Three pump heads deliver solvent in turn. One hub joins their lines and serves everything else that needs the pressure.

- Six connections in one plane, pointing outward: heads at 0, 60 and 180 degrees, relief valve at 120, outlet line at 240, pressure sensor at 300.
- Each is a flat-bottomed 1/4-28 UNF port, 9 deep. Tube nuts are 9.4 across; the relief valve's body is 11, and the sensor's hexagon 11 across flats.
- It stands on a similar hub for the suction side. The port axes there lie 6.5 behind this part's back face, with nuts 11 across at some of the same angles.
- Two M3 screws at (0, ±15.5) pass through both hubs.
- 60 bar, organic solvents, 300 mL/min.
- 600 a year.

Six ports at 60 degrees make a hexagon, so each nut gets a flat face square to its axis. I mill it from 316, which stands the solvents.

Across flats it is 36. The port bottoms then lie 9 from the centre and leave 4.2 mm of steel between neighbours; at 30 across flats only 1.2 would remain. From each bottom a 2 mm passage runs to the centre, where all six meet, so the hub holds little liquid.

Thickness is 11. That leaves 2.3 above and below each 6.35 thread, and puts the port axes 12 from those of the hub behind, so an 11 mm nut at the same angle clears the relief valve by 1, and the corners of the sensor's hexagon by at least 0.15. The screws pass in 3.4 holes near two opposite corners, 2.9 from the nearest ports.

The part in CadQuery (millimetres):

```python
"""Manifold."""

from math import cos, radians, sin
import cadquery as cq


def polar(r, angle):
    return (r * cos(radians(angle)), r * sin(radians(angle)))


CLEAR = {3: 3.4, 4: 4.5, 5: 5.5}
PORT_D = 6.35
PORT_PILOT = 5.5
PORT_THREAD = 7
PORT_DEPTH = 9
PASSAGE = 2
MANIFOLD_AF = 36
MANIFOLD_T = 11
MANIFOLD_PORTS = range(0, 360, 60)
MANIFOLD_SCREWS = [(0, -15.5), (0, 15.5)]


def port(body, mouth, way, passage, bore=PASSAGE, d=PORT_D, pilot=PORT_PILOT):
    """A flat-bottomed port, 1/4-28 UNF unless given, and the passage behind it."""
    plane = cq.Plane(origin=mouth, normal=way)
    for diameter, depth in [(d, PORT_THREAD), (pilot, PORT_DEPTH), (bore, passage)]:
        body = body.cut(cq.Workplane(plane).circle(diameter / 2).extrude(depth))
    return body


def hexagon(across, z0, z1, rotation=0):
    corners = [polar(across / 2 / cos(radians(30)), rotation + 60 * i) for i in range(6)]
    return cq.Workplane("XY", origin=(0, 0, z0)).polyline(corners).close().extrude(z1 - z0)


t = MANIFOLD_T

manifold = hexagon(MANIFOLD_AF, -t / 2, t / 2, 30)
for angle in MANIFOLD_PORTS:
    x, y = polar(1, angle)
    manifold = port(manifold, (*polar(MANIFOLD_AF / 2, angle), 0), (-x, -y, 0), MANIFOLD_AF / 2)

manifold = (
    manifold.faces(">Z")
    .workplane(origin=(0, 0, 0))
    .pushPoints(MANIFOLD_SCREWS)
    .hole(CLEAR[3])
)

result = manifold
```
